- Job: the tail of a toy quadcopter's lower shell. It opens by hand for changing the battery and stays attached.
- Datum: craft centre, z up from the ground, tail toward +y, mm.
- Hinge: steel pin of 1.0 diameter along x at y 8.8, z 6.45, held in lugs of 1.5 radius whose inner faces are at x ±2.95 and outer faces at x ±5.7. Swing about 180°, until it lies under the keel.
- Front shell ends at y 9.45 at the seam, leaning 3°. Only its hinge lugs and two screw ears reach further. The ears lie inside the door: x ±9.55 to ±11.95, as far as y 11.55, square on the inner side and rounded on the outer to 1.2 radius about (±10.75, 10.35), z 17.4 to 18.6, with screw heads of 2.3 diameter below them down to z 16.4. Canopy seam: z 18.6.
- Outside continues the body: keel z 6.8, tail face y 28.1, rotor clearance radius 16.85 about (±26.5, 21.2).
- Catch on the canopy: a bar with its rear face at y 26.45 and its top at z 21.7, in a pocket x ±5.6, open up to z 26.
- Battery, 8.8 g: underside z 10.5, rear end y 17.7 with a 2 mm foam pad at z 10.7 to 14.7, which works at 1.4. Its leads, 1.1 thick, leave at z 15.3.
- Falls from 1.5 m. 200,000 a year.

The latch must bend at every change of battery, and PP bends often without cracking, so the door and its spring are one PP injection moulding. Slides form the pin's bore and the underside of the barb.

The tab is 10.4 mm wide and 1.5 mm thick at its root. Two slits, 0.6 mm wide at their lower ends, free it down to z 12.4, about 9.5 mm below the barb. Clearing the 1.1 mm hook strains a straight beam by 3 × 1.5 × 1.1 / (2 × 9.5²) = 2.7%, which PP takes for a short pull; its life over many battery changes is to be tested. The lip ends at z 24, which leaves 2 mm for a fingernail.

The knuckle is 5.6 mm long, with 0.15 mm of play at each end and a 1.2 mm bore that turns freely on the pin. A wall at y 19.1 squeezes the battery's pad to 1.4 mm. It stops at z 14.7, so the leads pass over it, and two ribs brace it and stiffen the knuckle.

The side walls are relieved inside by 0.2 mm beside the front shell's screw ears, from z 16 up to the seam, which leaves them 0.8 mm thick there. At their full 1 mm they would pass the ears with only 0.05 mm to spare, less than the hinge's 0.15 mm of side play, and the door could rub or bind. The relief makes that 0.25 mm, so 0.1 mm is left when the door sits hard over to one side.

The part in FreeCAD (millimetres):

```python
"""Battery door."""

import FreeCAD as App
import Part
from FreeCAD import Vector
from math import cos, radians, sin, tan

ROTOR_X, ROTOR_Y = 26.5, 21.2
SEAM, KEEL = 18.6, 6.8
WALL, DRAFT, SHUT_OFF = 1.0, 1, 3
GAP = 0.1  # between mouldings
DECK_X, KEEL_Y = 5.7, 21.3
SIDE_X, BILGE_Z = 17.7, 17
NOSE_X, NOSE_Y, CHIN_Z = 8.25, 28.1, 15.7
CHEEK_X, CHEEK_Y = 10.65, 25.6
SCALLOP_R = 16.85
SPLIT_Y, SPLIT_LEAN = 9.45, 3
VENT_W = 1.05
DOOR_VENTS = ((0, 12.1, 17.1), (3.5, 15, 20))
HINGE_Y = 8.8
HINGE_Z = 6.45
HINGE_R = 1.5
KNUCKLE_X = 2.8
HINGE_PLAY = 0.15
PIN_BORE_D = 1.2
TAB_X, TAB_ROOT, TAB_TOP, TAB_T, TAB_SLIT = 5.6, (24.6, 12.4), 24, 1.5, 0.6  # door latch
CATCH_Y = 26.45
CATCH_Z = 21.7
BARB = 1.1
BARB_X = 3.5
BARB_H = 0.9
BARB_PLAY = 0.15
RIB = 0.75
EAR_RELIEF, EAR_RELIEF_Y, EAR_RELIEF_Z = 0.2, 12.5, 16  # depth, rear end and foot of the relief beside the front shell's screw ears
CELL_L = 35
CELL_H = 7
CELL_Y = -1.4
CELL_Z = 10.5
CIRCUIT_L = 1.6
CIRCUIT_Z = (0.2, 6.5)
PAD = (15, 4, 2)
PAD_SQUEEZE = 0.6
RUNNER_XS = (1.75, 5.2)
LEAN = tan(radians(DRAFT))
CELL_REAR = CELL_Y + CELL_L / 2 + CIRCUIT_L
BAY_REAR = CELL_REAR + PAD[2] - PAD_SQUEEZE


def block(x0, x1, y0, y1, z0, z1):
    return Part.makeBox(x1 - x0, y1 - y0, z1 - z0, Vector(x0, y0, z0))


def polygon(points):
    return Part.makePolygon(points + points[:1])


def prism(outline, half, x=0):
    """An outline of (y, z), drawn out to both sides of x."""
    face = Part.Face(polygon([Vector(x - half, y, z) for y, z in outline]))
    return face.extrude(Vector(2 * half, 0, 0))


def rib(x0, x1, y0, y1, z0, z1, draft=DRAFT / 2):
    """A block that has its size at z0 and widens toward z1."""
    grow = abs(z1 - z0) * tan(radians(draft))
    sections = []
    for z, more in ((z0, 0), (z1, grow)):
        sections.append(polygon([Vector(x0 - more, y0 - more, z), Vector(x1 + more, y0 - more, z),
                                 Vector(x1 + more, y1 + more, z), Vector(x0 - more, y1 + more, z)]))
    return Part.makeLoft(sections, True, True)


def both_sides(shape):
    return [shape, shape.mirror(Vector(0, 0, 0), Vector(1, 0, 0))]


def beyond(point, normal):
    """A block that covers everything on the normal's side of a plane."""
    shape = Part.makeBox(200, 200, 100, Vector(-100, -100, 0))
    shape.Placement = App.Placement(point, App.Rotation(Vector(0, 0, 1), normal))
    return shape


def faceted(facets, inside, inset):
    """The solid bounded by one side's facets (three corners each) and their mirror images."""
    shape = Part.makeBox(SIDE_X + 5, NOSE_Y + 5, SEAM)
    for a, b, c in ([Vector(*v) for v in facet] for facet in facets):
        normal = (b - a).cross(c - a)
        normal.normalize()
        if normal.dot(a - Vector(*inside)) < 0:
            normal = normal * -1
        shape = shape.cut(beyond(a - normal * inset, normal))
    right, left = both_sides(shape)
    return right.fuse(left).removeSplitter()


def scallops(radius, lean=LEAN):
    """The round cut-outs about the rear rotors, drafted from the seam."""
    return both_sides(Part.makeCone(radius + lean * SEAM, radius, SEAM, Vector(ROTOR_X, ROTOR_Y, 0)))


def hull(inset=0):
    """The rear of the faceted body below the seam, or the same shape so far inside its skin."""
    tip, lean = (DECK_X, KEEL_Y, KEEL), LEAN * (SEAM - CHIN_Z)
    nose, cheek = (NOSE_X - lean / 2, NOSE_Y - lean, CHIN_Z), (CHEEK_X - lean / 2, CHEEK_Y - lean, CHIN_Z)
    facets = [(tip, (0, KEEL_Y, KEEL), (DECK_X, 0, KEEL)),  # keel
              (tip, (DECK_X, 0, KEEL), (SIDE_X, 0, BILGE_Z)),  # flank
              (tip, (0, KEEL_Y, KEEL), nose),  # chin
              (tip, nose, cheek),  # corner facet
              ((0, NOSE_Y, SEAM), (NOSE_X, NOSE_Y, SEAM), nose),  # nose face
              ((NOSE_X, NOSE_Y, SEAM), (CHEEK_X, CHEEK_Y, SEAM), nose),  # cheek
              ((SIDE_X, 0, SEAM), (SIDE_X, KEEL_Y, SEAM), (SIDE_X - lean, 0, CHIN_Z))]  # side
    return faceted(facets, (0, 0, SEAM), inset).cut(scallops(SCALLOP_R + inset))


def indoors(feature):
    """A rib or boss, trimmed to end inside the body's wall."""
    return feature.common(hull(WALL / 2))


def tub():
    """The body's shell below the seam."""
    return hull().cut(hull(WALL))


def vents(rows):
    """Slots of (x, from y, to y) on both sides, square to the mould's parting."""
    slots = []
    for x, y0, y1 in rows:
        for at in sorted({x, -x}):
            slot = block(at - VENT_W / 2, at + VENT_W / 2, y0, y1, KEEL - 1, CELL_Z + 1)
            upright = [e for e in slot.Edges if e.BoundBox.ZLength > 1]
            slots.append(slot.makeFillet(VENT_W / 3, upright))
    return slots


def rod(d, x0, x1):
    """A round bar on the hinge's axis."""
    start, axis = Vector(x0, HINGE_Y, HINGE_Z), Vector(1, 0, 0)
    bar = Part.makeCylinder(d / 2, x1 - x0, start, axis)
    bar.rotate(start, axis, -45)  # puts the seam edge inside the door's wall
    return bar


def runners(outline, x):
    """Ribs under the battery, from their side outline."""
    runner = prism(outline, RIB, x).common(
        rib(x - RIB / 2, x + RIB / 2, -NOSE_Y, NOSE_Y, CELL_Z + CELL_H, KEEL - 1))
    return both_sides(indoors(runner))


def end_wall(y0, y1, top):
    """A flat wall across the bay, on which one of the cell's foam pads bears."""
    return indoors(rib(-SIDE_X, SIDE_X, y0, y1, top, KEEL))


REAR_WALL_TOP = CELL_Z + CIRCUIT_Z[0] + PAD[1]


def tab_slits():
    return both_sides(rib(TAB_X, TAB_X + TAB_SLIT, TAB_ROOT[0] - TAB_T, NOSE_Y + GAP, TAB_ROOT[1], SEAM, SHUT_OFF))


def ear_reliefs():
    """They thin the side walls from inside, so that the door clears the screw ears in spite of the hinge's side play."""
    relief = rib(DECK_X, SIDE_X, SPLIT_Y - WALL, EAR_RELIEF_Y, EAR_RELIEF_Z, SEAM)
    return both_sides(relief.cut(scallops(SCALLOP_R + WALL - EAR_RELIEF)))


def latch_tab():
    """The springy tab: thick at its root, with a barb, and above that a lip for a fingernail."""
    x, lip_y, barb_z = TAB_X - 0.4, NOSE_Y - WALL - 0.05, CATCH_Z + BARB_PLAY
    root = hull(WALL / 2).cut(hull(TAB_T))
    root = root.common(rib(-x, x, KEEL_Y, NOSE_Y, SEAM, KEEL))
    tab = prism([(NOSE_Y - TAB_T, SEAM), (NOSE_Y, SEAM), (NOSE_Y - LEAN * (TAB_TOP - SEAM), TAB_TOP), (lip_y + 0.03, TAB_TOP), (lip_y, barb_z + BARB_H)], TAB_X)
    front = polygon([Vector(-x, 0, SEAM), Vector(x, 0, SEAM), Vector(x - 0.1, 0, TAB_TOP), Vector(0.1 - x, 0, TAB_TOP)])
    tab = tab.common(Part.Face(front).extrude(Vector(0, NOSE_Y + 1, 0)))
    barb = prism([(CATCH_Y - BARB, barb_z), (lip_y + 0.3, barb_z), (lip_y + 0.3, barb_z + BARB_H), (CATCH_Y - BARB / 2, barb_z + BARB_H), (CATCH_Y - BARB, barb_z + BARB_H / 2)], BARB_X)
    return tab.fuse(barb).removeSplitter().fuse(root).removeSplitter()


def make_door():
    """Rear of the lower shell, with the middle knuckle and the latch."""
    brace = BAY_REAR + RIB / 2
    lean = radians(SPLIT_LEAN)
    # The belly ends and the door begins at a leaning plane
    door = tub().cut(beyond(Vector(0, SPLIT_Y + 2 * GAP, SEAM), Vector(0, -cos(lean), sin(lean))))
    # Runners that stiffen the knuckle and brace the wall behind the battery
    door = door.fuse(runners([(HINGE_Y + 0.2, KEEL), (BAY_REAR + 3.3, KEEL), (BAY_REAR + 3.1, CELL_Z - 1), (brace, REAR_WALL_TOP - 0.5), (brace, CELL_Z - GAP), (HINGE_Y + 0.8, CELL_Z - GAP)], RUNNER_XS[0])).removeSplitter()
    door = door.cut(both_sides(block(KNUCKLE_X, DECK_X + HINGE_PLAY, 0, HINGE_Y + HINGE_R + HINGE_PLAY, KEEL - 1, KEEL + 2 * WALL)))
    door = door.fuse(rod(2 * HINGE_R, -KNUCKLE_X, KNUCKLE_X)).removeSplitter()
    door = door.cut([rod(PIN_BORE_D, -KNUCKLE_X, KNUCKLE_X), *vents(DOOR_VENTS), *tab_slits(), *ear_reliefs()])
    door = door.fuse([end_wall(BAY_REAR, BAY_REAR + RIB, REAR_WALL_TOP), latch_tab()])
    return door.removeSplitter()


result = make_door()
Part.show(result)
```
